Please design the bearing housing for an outrigger's hinge on a demolition machine. Take the hinge axis and the middle of the housing as datum.

- Two parallel beam plates carry it. Each lies from 15 to 25 mm off the middle and has a 60.4 mm hole.
- The leg's two bosses face it, 47 mm off the middle on each side. The leg must swing freely with little end play.
- A 40 mm pin passes through. It turns in two bronze bushes, 48 mm outside and 40 mm long, which are pressed in from the ends.
- Grease comes from one M6 nipple.

The pin loads the hinge with up to 40 kN across its axis. The foot, 445 mm out, also pushes along the axis with up to 2.5 kN. Mud and water reach the joint. We need 600 a year.

The housing has to join two plates and hold two bushes in line, so it is one piece of heavy S355 tube, turned and welded into both plates. At 60 mm outside it enters the 60.4 mm holes. At 93 mm long it leaves 0.5 mm to each boss.

Each end has a 48 mm seat, 40 mm deep, with a shoulder that stops the bush. That leaves a 6 mm wall round the bushes. Between the shoulders the bore is 42 mm over 13 mm: it clears the pin and holds grease, and the nipple's hole opens into it.

The direct load gives 40,000 / (2 x 40 x 40) = 12.5 MPa in the bushes. The foot's side push adds 2.5 kN x 445 / 53 = 21 kN on one bush, which brings it to about 26 MPa. Welding pulls the tube out of round, so the seats are finished afterwards. Chamfers of 1 mm lead the bushes in.

CAD program (FreeCAD, mm):

```python
"""Beam tube."""

import FreeCAD as App
import Part
from FreeCAD import Vector

MAIN = 40  # pins, f7 in H8
LEAD = 1
LEG_TUBE_D = 60
LEG_TUBE = 46.5

outer = LEG_TUBE_D
half = LEG_TUBE
pin = MAIN

seat, deep = 48, 40

part = Part.makeCylinder(outer / 2, 2 * half, Vector(0, 0, -half))
part = part.cut(Part.makeCylinder((pin + 2) / 2, 2 * half, Vector(0, 0, -half)))
for z in (-half, half - deep):
    part = part.cut(Part.makeCylinder(seat / 2, deep, Vector(0, 0, z)))

rims = [e for e in part.Edges if abs(abs(e.CenterOfMass.z) - half) < 0.01]
part = part.makeChamfer(LEAD, rims)

# M6 for the grease nipple
part = part.cut(Part.makeCylinder(6 / 2, outer, Vector(0, 0, 0), Vector(1, 0, 0)))

result = part
Part.show(result)
```
